Please design the rear half of the body of a three-pole 690 V, 125 A switch; 20,000 a year. Datum: shaft axis, y up, z forward from the joint with the front half (outline 90 x 75 mm).

- Poles at x = 0 and ±30. Each has two copper bars, 15 x 3 mm, undersides at z = -6, running outward from y = ±7.5, each held by a 3.5 mm thread-forming screw at y = ±30.5.
- Steel cable clamps, 19.8 mm wide, start at y = ±37.8 and reach back to z = -11.5. Tightening puts 22.6 Nm into their seats.
- Four 3.5 mm body screws enter from behind at (±15, ±24).
- Two return springs, 6 mm across, stand on z = 2 at (±15, 0).
- The front half's deck lies at z = 12 and has grooves 2 mm deep.
- A carrier moves the contacts along z, with a 15 mm wide plunger in each pole. Its two side forks, 8 mm wide in y, lie at x = ±39.8 to ±42.2 and reach back to z = -9. They drive add-on poles through windows in the front half's sides; these poles also need holes of 4 mm, 4.5 mm deep, in the base's sides at y = ±27, z = -19.5.
- Arc chutes, 21.4 mm wide, stand on the bars with their backs at y = ±26.
- Shrouds over the clamps, 86.4 mm wide inside, have 1.5 mm fins at x = ±15 that reach in to y = ±39.6.
- M5 screws at (15, 50) and (-15, -50) may hold it to a flat plate.

Arcs burn in every pole. Their gas must leave rearward and never reach the next pole.

The base must insulate, hold hot copper and resist arcs, so it is glass-filled, flame-retardant PA6, injection moulded and parted at its rim. The floor is 2.5 mm thick; the end walls are about 4 mm thick up to z = -3, level with the bars' front faces, and 2.5 mm above.

The 2.4 mm phase walls rise unbroken to z = 14, 2 mm into the deck's grooves, so no straight joint connects two poles. The tubes round the body screws do the same. The screw heads sit at z = -10.3, deep inside narrow holes.

Each bar rests on a wall near its inner end, a screw boss and the end wall. Its bed is 15.15 mm wide and the clamp's pocket 19.95 mm, so both share the 22.6 Nm.

Eighteen slots of 1.5 x 6 mm let gas out through the floor. Ribs keep the poles' vents apart, and 6 mm feet hold them off the plate. On a flat plate, though, the ribs and unbroken end feet would close off the space behind the middle pole, so its gas could not leave. Both end feet therefore have a notch at x = 0, 12 mm wide and 4 mm deep from the plate: 48 mm² for the 27 mm² of the three slots next to it. The spring guides are cored from both ends to avoid thick lumps.

CAD program (CadQuery, mm):

```python
"""Base."""

import math

import cadquery as cq

DRAFT, WALL, RIB, PLAY = 0.6, 2.5, 1.5, 0.25
SHUT_OFF = 3  # lean of the edges along which a mould's halves shut on each other
CORNER_R = 1.2
PILOT = 0.86  # hole for a thread-forming screw, in screw diameters
WIDTH = 90
HEIGHT = 75
BASE_DEPTH = 23.5
FOOT = 6
FOOT_W = 7
PAD_W = 16
END, FLOOR = HEIGHT / 2, WALL - BASE_DEPTH
PITCH = 30
POLES, BETWEEN = (-PITCH, 0, PITCH), (-PITCH / 2, PITCH / 2)
WINDOW_W = 8.6
SIDE_HOLE_D, SIDE_HOLE_Y, SIDE_HOLE_Z, SIDE_HOLE_DEPTH = 4, 27, -19.5, 4.5
LUG_Y, LUG_R, LUG_T, LUG_HOLE, LUG_HEAD = 50, 7.5, 4, 5.5, 10
LUGS = [(PITCH / 2, LUG_Y), (-PITCH / 2, -LUG_Y)]
DECK = 12
GROOVE = 2
PHASE_WALL, BLOCK_W, BLOCK_L, LINER, LAP_T, LAP_H = 2.4, 14.4, 18.6, 40.9, 1.3, 6
POCKET_H = 9
POCKET_REAR = -13
POCKET_SPAN = 86
FIN_ROOT = 1.5
TIES = [(x, y) for x in BETWEEN for y in (-24, 24)]  # housing screws
TIE_HOLE = 4.4
TIE_BOSS = 7.8
TIE_SEAT = -10.3
POST_D = 8
GUARD_CORE_D, GUARD_CORES = 3.2, [(x, y) for x in (-40.8, 40.8) for y in (-8.2, 8.2)]  # beside the side windows
VENT_W, VENT_L, VENT_Y, VENT_PITCH = 1.5, 6, 17.5, 4
NOTCH_W, NOTCH_DEPTH = 12, 4  # in the end feet, for the middle pole's gas
BAR_W = 15
BAR_T = 3
BAR_Z = -6
BAR_START = 7.5
BAR_TOP = BAR_Z + BAR_T
BAR_SCREW_D = 3.5
BAR_SCREW_Y = 30.5
BAR_SCREWS = [(x, y) for x in POLES for y in (-BAR_SCREW_Y, BAR_SCREW_Y)]
TIP_Y = 11.5
CHUTE_Y = 26
CAGE_W = 19.8
CAGE_FLOOR = 5.5
CAGE_EDGE_R = 1
CAGE_Z = BAR_Z - CAGE_FLOOR
SHROUD_WALL = 1.5
CROSSBAR_Z = 21
FORK_IN = 39.8
WELL_Z = 2
RETURN_SPRING = (0.6, 6, 10, 26, CROSSBAR_Z - WELL_Z)


def lean(amount, taper=DRAFT):
    """How far a drafted wall moves inward over its height."""
    return abs(amount) * math.tan(math.radians(taper))


def drafted(sketch, z, amount, taper=DRAFT):
    """Extrudes a sketch from a level with draft."""
    sketch.clean()
    if amount > 0 and taper > 0:  # inner corners become round toward the top
        return cq.Workplane(origin=(0, 0, z)).placeSketch(sketch).extrude(amount, taper=taper)
    solids = []
    for face in sketch:  # all corners stay sharp
        near = face.outerWire()
        far = near.offset2D(-lean(amount, taper), "intersection")[0]
        solids.append(
            cq.Solid.makeLoft([near.moved(cq.Location((0, 0, z))), far.moved(cq.Location((0, 0, z + amount)))])
        )
    return cq.Workplane(obj=cq.Compound.makeCompound(solids))


def cones(radius, points, z, amount, taper=DRAFT):
    """Circles extruded from a level with draft."""
    return cq.Workplane(
        obj=cq.Compound.makeCompound(
            [
                cq.Solid.makeCone(
                    radius, radius - lean(amount, taper), abs(amount), cq.Vector(x, y, z), cq.Vector(0, 0, amount)
                )
                for x, y in points
            ]
        )
    )


def round_floor(piece, z, radius=CORNER_R):
    """Rounds the edges of the floors at this level, and the corners that rise from them."""
    return piece.edges().filter(lambda edge: any(abs(end.Z - z) < 0.01 for end in edge.Vertices())).fillet(radius)


def opposed(xs=(0,), y=0):
    """Places along x, and the same after a half turn about the shaft."""
    return [cq.Location((0, 0, 0), (0, 0, 1), turn) * cq.Location((x, y, 0)) for turn in (0, 180) for x in xs]


def span(sketch, x0, x1, y0, y1, xs=(0,), mode="a"):
    """Opposed rectangles between their edges."""
    places = opposed([x + (x0 + x1) / 2 for x in xs], (y0 + y1) / 2)
    return sketch.push(places).rect(x1 - x0, y1 - y0, mode=mode).reset()


def along_x(sketch, x0, x1, width, xs=(0,), mode="a"):
    return span(sketch, x0, x1, -width / 2, width / 2, xs, mode)


def along_y(sketch, y0, y1, width, xs=(0,), mode="a"):
    return span(sketch, -width / 2, width / 2, y0, y1, xs, mode)


def pocket_walls():
    """Blocks on both ends of the body; they lap inside the shrouds, for over 10 of creepage to the outside."""
    walls = along_y(cq.Sketch(), END - 1, END + POCKET_H + 0.5, POCKET_SPAN)
    return walls.vertices().fillet(0.5).reset()


def past_pockets(depth):
    """The room past the open ends of the cage pockets, which lean away from the joint."""
    room = drafted(along_y(cq.Sketch(), END + POCKET_H, LUG_Y, WIDTH), 0, depth, -SHUT_OFF)
    return room.union(cones(LUG_HEAD / 2, LUGS, 0, depth, -SHUT_OFF))  # lets the lug's screw past


def cage_pockets(floor):
    """The cages' room, from a floor to the joint."""
    outline = along_y(cq.Sketch(), END + PLAY, END + POCKET_H + 1, CAGE_W + 0.15, POLES)
    pockets = drafted(outline, floor, -floor, -DRAFT)
    return pockets.edges("<Z").filter(lambda edge: edge.Length() < POCKET_H + 1).fillet(CAGE_EDGE_R)


def fin_slots(sketch, mode="a"):
    """Slots between the cage pockets, which take the shrouds' fins and lengthen the creepage path."""
    return along_y(sketch, END + FIN_ROOT, END + POCKET_H + 1, SHROUD_WALL + 1.1, BETWEEN, mode)


def partitions(sketch, mode="a"):
    """Phase walls with screw tubes and plunger guides, and the walls behind the side windows; all reach into the deck."""
    sketch.push([(x, 0) for x in BETWEEN]).rect(PHASE_WALL, HEIGHT, mode=mode).rect(BLOCK_W, BLOCK_L, mode=mode)
    sketch.push(TIES).circle(TIE_BOSS / 2, mode=mode).reset()
    along_x(sketch, FORK_IN - 2, FORK_IN - 0.4, BLOCK_L, mode=mode)
    for y in (-(WINDOW_W + RIB) / 2, (WINDOW_W + RIB) / 2):
        span(sketch, FORK_IN - 1, WIDTH / 2 - WALL - 0.2, y - RIB / 2, y + RIB / 2, mode=mode)
    return sketch


def laps(sketch, mode="a"):
    """Tongues that cross the joint along the side walls and the outer cage pockets."""
    x, y = (LINER + WIDTH / 2 - WALL - 0.2) / 2, (END - WALL + WINDOW_W / 2) / 2
    sketch.push([(-x, -y), (-x, y), (x, -y), (x, y)])
    sketch.rect(WIDTH / 2 - WALL - 0.2 - LINER, END - WALL - WINDOW_W / 2 - 0.4, mode=mode).reset()
    outer = PITCH + CAGE_W / 2 + 0.9
    return along_y(sketch, END - WALL - 1, END + POCKET_H - 0.5, LAP_T, (-outer, outer), mode)


def bar_notches():
    """The fixed bars' beds, whose flanks share the terminals' torque with the cage pockets."""
    return drafted(along_y(cq.Sketch(), BAR_START, END + 1, BAR_W + 0.15, POLES), BAR_Z, -BAR_Z, -DRAFT)


rear = -BASE_DEPTH - FOOT
base = drafted(cq.Sketch().rect(WIDTH, HEIGHT).vertices().fillet(0.8).reset(), 0, rear)

# Feet along both ends and a pad on each side
foot_y = HEIGHT / 2 - FOOT_W
foot_top_y = foot_y - FOOT / math.tan(math.radians(88))
base = base.cut(
    cq.Workplane("YZ")
    .polyline(
        [
            (-foot_y, rear),
            (foot_y, rear),
            (foot_top_y, -BASE_DEPTH),
            (PAD_W / 2, -BASE_DEPTH),
            (PAD_W / 2, -BASE_DEPTH - WALL),
            (-PAD_W / 2, -BASE_DEPTH - WALL),
            (-PAD_W / 2, -BASE_DEPTH),
            (-foot_top_y, -BASE_DEPTH),
        ]
    )
    .close()
    .extrude(WIDTH, both=True)
)
hollows = cq.Sketch().rect(WIDTH - 2 * WALL, 2 * PAD_W)
along_y(hollows, END - FOOT_W + 2, END - 2.2, PITCH - 4, POLES)
base = base.cut(drafted(hollows, rear, FOOT))
# ribs keep the poles' vents apart
ribs = cq.Sketch().push([(-(BAR_W + RIB) / 2, 0), ((BAR_W + RIB) / 2, 0)]).rect(RIB, HEIGHT - 2 * FOOT_W + 2)
base = base.union(drafted(ribs, -BASE_DEPTH, -FOOT))

# Pole chambers and cage pockets
chambers = cq.Sketch().rect(2 * LINER, HEIGHT - 2 * WALL)
along_x(chambers, FORK_IN - 1, WIDTH / 2, BLOCK_L, mode="s")
partitions(chambers, "s")
laps(chambers, "s")
base = base.cut(drafted(chambers, 0, FLOOR))
base = base.union(drafted(fin_slots(pocket_walls(), "s"), 0, POCKET_REAR))
base = base.cut(past_pockets(POCKET_REAR))
base = base.cut(cage_pockets(CAGE_Z - 0.1))

# Each bar lies on a wall under its tip, a screw boss and the end wall
walls = along_y(cq.Sketch(), BLOCK_L / 2 - 0.5, TIP_Y + 0.7, WIDTH - WALL)
along_y(walls, END - WALL - RIB, END - 1, WIDTH - WALL)
base = base.union(drafted(walls, FLOOR, BAR_TOP - FLOOR))
posts = along_y(cq.Sketch(), BAR_SCREW_Y, END - 1, POST_D, POLES)
posts.push(BAR_SCREWS).circle(POST_D / 2).reset()
base = base.union(drafted(posts, FLOOR, BAR_TOP - FLOOR))
# bosses round the screw heads
bosses = cq.Sketch().push(TIES).circle(TIE_BOSS / 2 + 2).reset()
base = base.union(drafted(bosses, FLOOR, TIE_SEAT + WALL - FLOOR))
base = round_floor(base, FLOOR)

# Guides of the carrier's forks, closed toward the sides; the side windows are in the front half
windows = along_x(cq.Sketch(), FORK_IN - 0.4, WIDTH / 2 - WALL + 0.1, WINDOW_W)
base = base.cut(drafted(windows, 0, FLOOR))
base = base.union(drafted(partitions(cq.Sketch()), 0, DECK + GROOVE))
base = base.union(drafted(laps(cq.Sketch()), 0, LAP_H))
base = base.cut(bar_notches())
base = base.cut(cones(PILOT * BAR_SCREW_D / 2, BAR_SCREWS, BAR_Z, FLOOR - BAR_Z))
# stops behind the arc chutes
stops = along_y(cq.Sketch(), CHUTE_Y, CHUTE_Y + 2, 2 * LINER + 1)
along_y(stops, 0, END, BAR_W + 2, POLES, "s")
base = base.union(drafted(stops, FLOOR, LAP_H - 1 - FLOOR))

# Wells for the return springs, in guides that are cored from both sides
well_depth = DECK + GROOVE - WELL_Z
base = base.cut(cones(RETURN_SPRING[1] / 2 + 0.4, [(x, 0) for x in BETWEEN], DECK + GROOVE, -well_depth))
slot = (
    cq.Workplane(origin=(0, 0, DECK + GROOVE))
    .slot2D(BLOCK_W - 4, WALL)
    .workplane(offset=-well_depth)
    .slot2D(BLOCK_W - 4 - 2 * lean(well_depth), WALL - 2 * lean(well_depth))
    .loft()
)
for x in BETWEEN:
    for y in (-(BLOCK_L - 6) / 2, (BLOCK_L - 6) / 2):
        base = base.cut(slot.translate((x, y, 0)))
cores = cq.Sketch().push([(x, 0) for x in BETWEEN]).rect(BLOCK_W - 3.5, BLOCK_L - 3.5).reset()
cores.vertices().fillet(1).reset()
base = base.cut(drafted(cores, -BASE_DEPTH, BASE_DEPTH + WELL_Z - WALL))
base = base.cut(cones(GUARD_CORE_D / 2, GUARD_CORES, -BASE_DEPTH, BASE_DEPTH + BAR_TOP - RIB))

# Bosses behind the side holes
side_x = WIDTH / 2 - SIDE_HOLE_DEPTH
side_bosses = (
    cq.Sketch()
    .push([(x, y) for x in (-side_x, side_x) for y in (-SIDE_HOLE_Y, SIDE_HOLE_Y)])
    .rect(SIDE_HOLE_DEPTH, SIDE_HOLE_D + 3)
    .reset()
)
base = base.union(drafted(side_bosses, FLOOR, SIDE_HOLE_Z + SIDE_HOLE_D / 2 + 1.2 - FLOOR))
base = base.cut(cones(TIE_BOSS / 2, TIES, -BASE_DEPTH, TIE_SEAT + BASE_DEPTH))
# arc vents
vent_xs = [x + step for x in POLES for step in (-VENT_PITCH, 0, VENT_PITCH)]
vents = along_y(cq.Sketch(), VENT_Y, VENT_Y + VENT_L, VENT_W, vent_xs)
base = base.cut(drafted(vents, -BASE_DEPTH, TIE_SEAT + BASE_DEPTH))
base = base.cut(cones(TIE_HOLE / 2, TIES, DECK + GROOVE, TIE_SEAT - DECK - GROOVE))

# Holes for add-on poles
for side in (-1, 1):
    for y in (-SIDE_HOLE_Y, SIDE_HOLE_Y):
        hole = cq.Solid.makeCone(
            SIDE_HOLE_D / 2,
            SIDE_HOLE_D / 2 - lean(SIDE_HOLE_DEPTH),
            SIDE_HOLE_DEPTH,
            cq.Vector(side * WIDTH / 2, y, SIDE_HOLE_Z),
            cq.Vector(-side, 0, 0),
        )
        base = base.cut(cq.Workplane(obj=hole))

# Lugs for M5 screws into a back plate
lugs = along_y(cq.Sketch(), END - 1, LUG_Y, 2 * LUG_R, (PITCH / 2,))
lugs.push(LUGS).circle(LUG_R).reset()
base = base.union(
    drafted(lugs, rear + LUG_T, -LUG_T).cut(cones(LUG_HOLE / 2, LUGS, rear + LUG_T, -LUG_T, -DRAFT))
)
base = (
    base.edges()
    .filter(lambda edge: abs(edge.Center().z - rear - LUG_T) < 0.01 and abs(edge.Center().y) < END)
    .fillet(CORNER_R)
)

# Notches let the middle pole's gas out past the end feet; cut last, as they end level with the lugs' filleted edges
notches = along_y(cq.Sketch(), foot_y - 1, END + 1, NOTCH_W)
base = base.cut(drafted(notches, rear, NOTCH_DEPTH))

result = base
```
